In a small robot's hip and ankle, a second axis crosses the output axis of a servo at right angles, and this part carries the front bearing of that second axis. The servo is 32 mm over its flange faces, and its front is 17.8 mm ahead of the output axis. Each flange has M2.5 threads 15 mm ahead of that axis, one 7 mm toward the servo's head and one 5 mm toward its tail. On each flange face a 22 mm disc turns about the output axis, and it carries a plate 4.5 mm from that face; the part and its screw heads must clear both. The bearing is 5 mm in bore and 5 wide, with an inner ring 6.9 across. It slides on a cap held by an M3 screw, and needs a stop for the inner ring 21.6 mm ahead of the output axis. A 22 mm wheel round the bearing comes as near as 20.8 mm. Standing on its toes the robot puts 45 N on the bearing, and three times that on landing. Forty a year.

There are 3 mm between the servo's front and the turning wheel, and the part has to pass through that gap square to the flanges. A bent channel would not hold its legs to a tenth, so I mill it from 6061-T6, from both sides, and cross-drill the legs in a jig.

The web is 2.5 mm thick. It clears the servo by 0.2 mm and the wheel by 0.3 mm at its nearest. A boss 6.8 mm across and 1.1 high stops the inner ring and nothing else. Boss and web together give the M3 screw 3.6 mm of thread.

The two legs are 2 mm thick and 32.1 mm apart, flared at the mouth to slip over the flanges. A landing load of 135 N acts 9.5 mm ahead of the screws. Over their 12 mm spacing that makes 135 × 9.5 / (2 × 12) = 53 N on each of the four, besides 34 N of direct load.

The part in build123d (millimetres):

```python
"""Front insert. Carries the wheel and bearing of the second axis (roll) in front of the servo (pitch).
The origin is on the second axis at the web's front face, 20.5 mm ahead of the output axis; z points back to the servo, y to its head."""

from build123d import *

LEG_ROW = 15
LEG_HOLES = (7, -5, -17, -29)
M25_CLEAR = 2.7
LEAD_IN = 0.6  # flare of each leg at the mouth
BOSS_D = 6.8
INSERT_GAP = 32.1
INSERT_LEG_T = 2
INSERT_LEG_END = 11.7
INSERT_EDGE = 4
INSERT_W = INSERT_GAP + 2 * INSERT_LEG_T
FRONT_WEB_Y, FRONT_WEB, FRONT_BOSS = 20.5, 2.5, 1.1
HANGING = (Align.CENTER, Align.CENTER, Align.MAX)


def outline(*corners):
    """A flat face through corners (x, y) or (x, y, radius)."""
    face = Face(Wire.make_polygon([c[:2] for c in corners]))
    for x, y, *radius in corners:
        if radius and radius[0]:
            face = face.fillet_2d(radius[0], [face.vertices().sort_by_distance((x, y, 0))[0]])
    return face if face.normal_at().Z > 0 else -face


def oblong(x0, x1, y0, y1, radius=0):
    return outline((x0, y0, radius), (x1, y0, radius), (x1, y1, radius), (x0, y1, radius))


def holes(plane, points, d, depth=None):
    """Drills the part in hand from that plane, against its normal."""
    with Locations(plane), Locations(*points):
        Cylinder(d / 2, depth or 300, align=HANGING, mode=Mode.SUBTRACT)


def lead_in(mouth, width, height, size=LEAD_IN):
    """Flares an opening in the part in hand; mouth is the plane of its rim, z outward."""
    loft([mouth.offset(-size) * Face.make_rect(width, height), mouth * Face.make_rect(width + 2 * size, height + 2 * size)], mode=Mode.SUBTRACT)


def insert_legs(web, web_y, holes_y):
    """The two legs that lie on the pitch servo's flanges."""
    top = web_y - INSERT_LEG_END
    for x in (INSERT_GAP / 2, -INSERT_W / 2):
        extrude(Plane.XY.offset(web) * oblong(x, x + INSERT_LEG_T, min(holes_y) - INSERT_EDGE, max(holes_y) + INSERT_EDGE), top - web)
    lead_in(Plane.XY.offset(top), INSERT_GAP, 100)
    holes(Plane.YZ.offset(INSERT_W), [(y, web_y - LEG_ROW) for y in holes_y], M25_CLEAR)


with BuildPart() as part:
    extrude(oblong(-INSERT_W / 2, INSERT_W / 2, LEG_HOLES[1] - INSERT_EDGE, LEG_HOLES[0] + INSERT_EDGE), FRONT_WEB)
    insert_legs(FRONT_WEB, FRONT_WEB_Y, LEG_HOLES[:2])
    Cylinder(BOSS_D / 2, FRONT_BOSS, align=HANGING)
    Hole(1.5)

result = part.part
```
